- Joins a towing arm's upright yoke to a swivel bearing. One sits at the top of the swivel, one at the bottom, on one common axis.
- Datum: the swivel axis, and the plane where the bearing's flange seats, 72 mm from the swivel's middle.
- Flange: 126 across, with a hub of 61.97 reaching 17 mm inward. Its four countersunk M5 screws stand at ±22 across and ±36 along.
- Yoke: a steel web with its face 52 mm behind the axis, 112 mm wide and flat over the middle 96. It ends 1 mm short of the seat.
- Fixed parts begin 28 mm inward from the seat.
- Loads: 3.8 kN from the bearing along the arm, 300 N of weight, 103 N m of braking torque about the axis.
- The two bearings' middles are 125 mm apart and must line up.
- 600 a year.

Alignment across 125 mm is the hard demand, and welding spoils it. So the ear is made with stock to spare and finished after it is welded to the yoke.

The blank is 5 mm S235, laser-cut and bent into a channel 96 mm wide and 99 mm long, from the web to 47 mm ahead of the axis. After welding, 0.5 mm is milled off the seat, leaving 4.5, and the bore is opened from 61 to 62 mm in line with its partner. The hub then locates the bearing, and four tapped M5 holes hold the flange.

The sides turn inward to 24 mm from the seat, 4 mm short of the fixed parts. They stiffen the ear against the arm's weight: 300 N × 52 mm on the two sides alone, 960 mm³, is 16 MPa. Pulling along the arm, 3.8 kN on about 325 mm² beside the bore gives 12 MPa.

The model, in CadQuery:

```python
"""Yoke ear."""

import cadquery as cq

EAR_X = 48
EAR_FRONT = -47
EAR_H = 24
EAR_T = 5
EAR_BORE, SKIM = 62, 0.5  # SKIM is milled off after welding
DISC_SCREWS = [(x, y) for x in (-22, 22) for y in (-36, 36)]
YOKE_Y = 52


def block(width, bottom, top):
    """A block as long as the ear, between two levels."""
    return cq.Workplane("XY", origin=(0, EAR_FRONT, bottom)).box(
        width, YOKE_Y - EAR_FRONT, top - bottom, centered=(True, False, False)
    )


def yoke_ear_blank():
    """An ear as it is bent and welded on, with stock on its face."""
    outside = block(2 * EAR_X, -EAR_H, SKIM).edges("|Y and >Z").fillet(2 * EAR_T)
    inside = block(2 * (EAR_X - EAR_T), -EAR_H, SKIM - EAR_T).edges("|Y and >Z").fillet(EAR_T)
    return outside.cut(inside)


def make_yoke_ear():  # takes a bearing flange; both are faced and bored in line after welding
    return (
        yoke_ear_blank()
        .cut(block(2 * EAR_X, 0, 2 * SKIM))
        .copyWorkplane(cq.Workplane("XY"))
        .pushPoints([(0, 0)])
        .hole(EAR_BORE, EAR_T)
        .pushPoints(DISC_SCREWS)
        .hole(5, EAR_T)
    )


result = make_yoke_ear()
```
